Two air variable capacitors in a 300 W matching network use this moving plate. One has 20 of them with 0.5 mm gaps and must reach 1,100 pF. The other has 12 with 1.5 mm gaps, must reach 185 pF and sees 2.3 kV peak. That makes 9,600 plates a year.

Turning the shaft by 180° must take the plate from full overlap to none.

- Shaft: 8 mm diameter, with a flat 3.3 mm from the axis, square to the fixed plates' straight edge at full overlap.
- Shaft spacers: 12 mm outside, 2 or 4 mm long, clamping the plate on both sides.
- Fixed plates: 1 mm thick, 68 × 34 mm, on one side of the axis, with a notch of 8.5 mm radius round the shaft. Their spacers are as long as the shaft's.
- Their posts: 8 mm diameter, centres 39.6 mm from the axis; stay 1.5 mm away.

Half a disc gives the change from full overlap to none in 180°. The posts leave 39.6 − 4 − 1.5 = 34.1 mm of radius, and I use 33 mm. Outside the 8.5 mm notch, that overlaps about 1,600 mm². Twenty plates have 40 faces, so at 0.5 mm the capacitance is 8.85 × 1.6 × 40 / 0.5 = 1,130 pF. Twelve plates at 1.5 mm give 226 pF.

It is 1 mm thick like the fixed plates; with equal spacers, any difference would add up along the stack. Two coils of 1 mm sheet can differ by 0.05 mm, which over the 19 steps between 20 plates makes 0.95 mm, against gaps of 0.5 mm. So the moving and fixed plates of a capacitor must be cut from the same coil.

A 12 mm hub lets the spacers clamp the plate all round. The 8.1 mm bore has a flat that sets the plate's angle.

At 9,600 a year, a compound die pays. It cuts outline and bore in one stroke from aluminium 5052-H32. Tumbling removes burrs that would narrow a 0.5 mm gap, and 2 mm corner radii avoid sharp points at 2.3 kV.

The model, in FreeCAD:

```python
"""Rotor plate."""

import FreeCAD as App
import Part
from FreeCAD import Vector

BLADE_T = 1
ROTOR_R, HUB_D, BLADE_CORNER, SEAT_PLAY = 33, 12, 2, 0.1
SEAT_D = 8
SEAT_FLAT = 3.3

# Half disc on the +x side, with the hub around the origin
blade = Part.makeCylinder(ROTOR_R, BLADE_T, Vector(0, 0, 0), Vector(0, 0, 1), 180)
blade.rotate(Vector(0, 0, 0), Vector(0, 0, 1), -90)
blade = blade.fuse(Part.makeCylinder(HUB_D / 2, BLADE_T)).removeSplitter()

# Upright edges at x = 0: the blade's tips and its corners with the hub
corners = [
    e for e in blade.Edges
    if abs(e.CenterOfMass.x) < 0.01 and abs(e.CenterOfMass.z - BLADE_T / 2) < 0.01
]
blade = blade.makeFillet(BLADE_CORNER, corners)

# D-shaped seat for the shaft
seat = Part.makeCylinder((SEAT_D + SEAT_PLAY) / 2, BLADE_T)
flat = Part.makeBox(
    SEAT_D * 0.75, 1, BLADE_T,
    Vector(-SEAT_D * 0.75 / 2, SEAT_FLAT + SEAT_PLAY / 2, 0),
)  # bears on the shaft's flat
blade = blade.cut(seat.cut(flat)).removeSplitter()

result = blade
Part.show(result)
```
